At the top of each mast of a storage carousel, a movable head carries the upper sprocket and the curved guide tracks. It slides up and down two uprights to tension the chain. Two of these parts, one at each side, hold the head together and guide it.

Depths are measured from the uprights' inner face, outward positive:

- Upright: 0 to +40 mm, hollow, 4 mm wall.
- The head's sliding plate: −10 to 0, 435 mm high. Its side edges stand 2 mm outside the uprights' outer sides.
- Track plate: its near face lies at −35 mm, parallel to the sliding plate.

Requirements:

- Join both plates rigidly; guide rollers push on the track plate with up to 3 kN.
- Let a fitter centre the head between the uprights and set it square, from outside, then lock that setting.
- Stand out no further than the uprights' outer face, at +40 mm.
- 1,200 a year.

Two jobs meet here: a bridge between two plates, and an adjustable guide along the upright. One flat plate does both when it stands on edge beside the upright.

It is 73 mm wide. It starts at the track plate, 35 mm inside the upright's face, passes the sliding plate's edge and ends at +38 mm, 2 mm short of the upright's outer face. At 435 mm it matches the sliding plate's height, so the weld can run the full length.

Centring is by two M12 set screws that bear on the upright's side across the 2 mm gap. They lie 55 mm from the inner edge, which is the middle of the upright's depth. They are 375 mm apart, close to the plate's ends, so that a small turn of one squares the head finely. A thin M12 nut on each screw, tightened against the plate's outer side, then locks the setting. The thickness of 12 mm gives the threads one diameter.

S235 is laser-cut, then drilled and tapped.

CAD program (CadQuery, mm):

```python
"""Head cheek, drawn flat about its middle.

x runs outward: the depth from the uprights' inner face is x + 1.5 mm.
y runs along the upright, and z = 0 is the side that faces it.
Sizes that end in _E are measured outward from midway between the two masts.
"""

import cadquery as cq

TRACK_E = 1512
RAIL_T = 25
MAST_E = 1578
MAST_D = 40
PLATE_E, PLATE_T = TRACK_E + RAIL_T, 6
HEAD_SADDLE = (-125, 310)
CHEEK_E = PLATE_E + PLATE_T
HEAD_CHEEK_T = 12
HEAD_CHEEK_W = 73
GIB_Z = (-95, 280)
SADDLE_H = HEAD_SADDLE[1] - HEAD_SADDLE[0]
SADDLE_Z = sum(HEAD_SADDLE) / 2
GIB_E = MAST_E + MAST_D / 2
w = HEAD_CHEEK_W
h = SADDLE_H
t = HEAD_CHEEK_T
holes = [(GIB_E - CHEEK_E - HEAD_CHEEK_W / 2, z - SADDLE_Z) for z in GIB_Z]
radius = 2

result = (
    cq.Workplane("XY")
    .box(w, h, t, centered=(True, True, False))
    .edges("|Z")
    .fillet(radius)
    .faces(">Z")
    .workplane(origin=(0, 0, t))
    .pushPoints(holes)
    .hole(12)
)
```
